Patch cords pass to the rear of a rack through round-ended openings, 114 x 61 mm, punched in a 2 mm steel panel, and this part keeps their jackets off the cut edge. The powder coat brings the sheet to about 2.14 mm. Measured from the opening's centre, the panel's folded edges begin to curve rearward 40 mm above and below; at least 108 x 55 mm must stay clear for cords, which tug at the long straight sides as they are drawn through. It is fitted by hand from the rear after coating, in dry rooms no glue or tool is wanted, and 12,000 are used a year.

At 12,000 a year a mould pays, and a closed ring has no joint to open. I choose TPE of 50 Shore D: soft enough to squeeze through the opening, stiff enough to grip the edge.

A 2.1 mm groove nips the 2.14 mm coated sheet, and its floor is 0.2 mm larger than the opening all round, so it sits tight. The front lip is 1 mm thick and reaches 1.8 mm over the sheet, little enough to be pushed through from the rear. The 53 mm straight runs can bow inward when cords tug, so the rear lip reaches 4 mm and is 1.5 mm thick. It still ends 5.5 mm short of where the panel's folds begin.

The bore stands 1.2 mm inside the opening's edge and leaves 111.6 x 58.6 mm clear. It opens by 3° each way from the middle, where the mould halves meet; two slides form the groove.

CAD program (FreeCAD, mm):

```python
"""Grommet. Origin in the middle of the groove; the bore runs along z, which points to the front."""

import math

import FreeCAD as App
import Part
from FreeCAD import Vector

OPENING_LENGTH, OPENING_HEIGHT = 114, 61
WEB, LIP_REACH, LIP_THICKNESS, LIP_EDGE = 1.2, 1.8, 1, 0.5
GROOVE, SQUEEZE, BORE_DRAFT = 2.1, 0.2, 3
REAR_LIP_REACH, REAR_LIP_THICKNESS = 4, 1.5  # keeps the straight runs from lifting off the edge

front = GROOVE / 2 + LIP_THICKNESS
rear = -GROOVE / 2 - REAR_LIP_THICKNESS
straight = OPENING_LENGTH - OPENING_HEIGHT
slope = math.tan(math.radians(BORE_DRAFT))

# Cross-section as (reach beyond the opening's edge, z)
profile = [
    (-WEB, 0),
    (-WEB + front * slope, front),
    (LIP_REACH, front),
    (LIP_REACH, GROOVE / 2),
    (SQUEEZE, GROOVE / 2),
    (SQUEEZE, -GROOVE / 2),
    (REAR_LIP_REACH, -GROOVE / 2),
    (REAR_LIP_REACH, rear),
    (-WEB - rear * slope, rear),
]
points = [Vector(-straight / 2, OPENING_HEIGHT / 2 + reach, z) for reach, z in profile]
section = Part.Face(Part.makePolygon(points + points[:1]))

# One straight run and one round end make half of the ring
run = section.extrude(Vector(straight, 0, 0))
end = section.revolve(Vector(-straight / 2, 0, 0), Vector(0, 0, 1), 180)
other_run = run.rotated(Vector(0, 0, 0), Vector(0, 0, 1), 180)
other_end = end.rotated(Vector(0, 0, 0), Vector(0, 0, 1), 180)
ring = run.multiFuse([end, other_run, other_end]).removeSplitter()

lip_edges = [
    edge
    for edge in ring.Edges
    if any(all(abs(v.Z - z) < 1e-5 for v in edge.Vertexes) for z in (front, rear))
]
result = ring.makeFillet(LIP_EDGE, lip_edges)
Part.show(result)
```
